A small face camera looks out above the robot's screen. It needs a surround that carries it and hides the raw edge of the hole.

The wall is ABS, 3.3 mm thick, with a 24 mm hole; its outer face is the datum. The camera has a round head, 13.8 mm in diameter and 11 mm long, on a body 30 mm square, and goes in from behind. It should see at least 40 degrees to every side of its axis. Its lens mustn't be the first thing that a wiping hand or a bag strikes. The surround may stand up to 5 mm proud. We need 150 a year, in a dark colour.

All its surfaces are round, so it is turned, from both sides, with no mould. ABS matches the wall and bonds well to it.

A 23.8 mm neck centres the bezel in the hole, and a 38 mm flange covers the edge by 7 mm all round. The bore is 14 mm for the camera's head. The neck reaches 10 mm behind the wall's face, so the camera's body stops against its end and the lens comes to rest 1 mm in front of the wall.

The flange is 3 mm high, which leaves the lens 2 mm below its rim, out of the way of a cloth. Over those 2 mm the bore opens from 14 to 18 mm. That is 45 degrees, so the rim stays out of a 40 degree view. The flange's outside slopes from 38 to 34 mm, so a cloth slides over it.

CAD program (CadQuery, mm):

```python
"""Camera bezel."""

import cadquery as cq

EYE_D = 38
EYE_HOLE = 24
EYE_BORE = 14


def turned(profile):
    """The half section of a round piece about z, from (diameter, z) points."""
    return cq.Workplane("XZ").polyline([(d / 2, z) for d, z in profile]).close()


BEZEL_H, BEZEL_NECK = 3, 10
BEZEL_OUTSIDE = [(EYE_D - 4, BEZEL_H), (EYE_D, 1), (EYE_D, 0), (EYE_HOLE - 0.2, 0), (EYE_HOLE - 0.2, 0.5 - BEZEL_NECK), (EYE_HOLE - 1.2, -BEZEL_NECK)]
BEZEL_INSIDE = [(EYE_BORE + 4, BEZEL_H), (EYE_BORE, 1), (EYE_BORE, -BEZEL_NECK)]

bezel = turned(BEZEL_INSIDE + BEZEL_OUTSIDE[::-1]).revolve(360, (0, 0, 0), (0, 1, 0))

result = bezel
```
